A hand press that melts threaded inserts into plastic parts needs a base, which lies loose on an indoor bench and also carries the work. Take the column's axis as datum, with x to the right and y to the rear. The column's foot is 48 mm square, parallel to x and y, and is held by four 2.9 mm tapping screws on a 37 mm square that reach 9 mm into the base; each may be pulled with about 42 N. The soldering iron comes down at x = 44, y = -120 with up to 30 N, and needs at least 40 mm of base on every side. The base may be 240 x 150 mm at most and should add little to a press that is carried about; 25 are needed a year.

The base lies flat on the bench, so 30 N hardly bends it. What it must do is hold four screws and reach under the iron. Planed pine does both, weighs about 165 g at this size and needs only a saw, a router and a drill.

The 12 mm thickness follows from the screws: they go 9 mm deep, and pilots of 2 mm, drilled 10 mm deep, leave 2 mm of wood below.

The iron stands 128 mm from the column on a slanting line. I lay the board's length close to that line by turning the foot's pattern 58 degrees on the board, 60 mm from the middle along the grain and 9 mm across it. On 215 x 128 mm the iron then lands 43 mm from the end and 47 mm from the nearer long edge. With the length laid along x and the foot in the same spot, the iron would miss the wood. A 1 mm chamfer breaks the upper edges.

The part in FreeCAD (millimetres):

```python
"""Base board.

The origin is the middle of its underside, with x along the grain and z up.
Seen from above, the brief's x and y lie 58 degrees counterclockwise from the board's.
"""

import FreeCAD as App
import Part
from FreeCAD import Vector

BOARD_L = 215
BOARD_W = 128
BOARD_T = 12
BOARD_EDGE = 1
FOOT_ON_BOARD = (-60, 9)  # from the board's middle: along the grain, across it
BOARD_TURN = -58  # of the board under the column; brings the wood under the iron
PILOT_D = 2
PILOT_DEPTH = 10
FLANGE_PITCH = 37


def pilot_holes():
    """Where the foot's four screws enter the board."""
    foot = App.Placement(Vector(*FOOT_ON_BOARD, 0), App.Rotation(Vector(0, 0, 1), -BOARD_TURN))
    half = FLANGE_PITCH / 2
    return [foot.multVec(Vector(x, y, 0)) for x in (-half, half) for y in (-half, half)]


board = Part.makeBox(BOARD_L, BOARD_W, BOARD_T, Vector(-BOARD_L / 2, -BOARD_W / 2, 0))
top_edges = [e for e in board.Edges if abs(e.CenterOfMass.z - BOARD_T) < 1e-6]
board = board.makeChamfer(BOARD_EDGE, top_edges)
board = board.cut([
    Part.makeCylinder(PILOT_D / 2, PILOT_DEPTH, Vector(p.x, p.y, BOARD_T - PILOT_DEPTH))
    for p in pilot_holes()
])

result = board
Part.show(result)
```
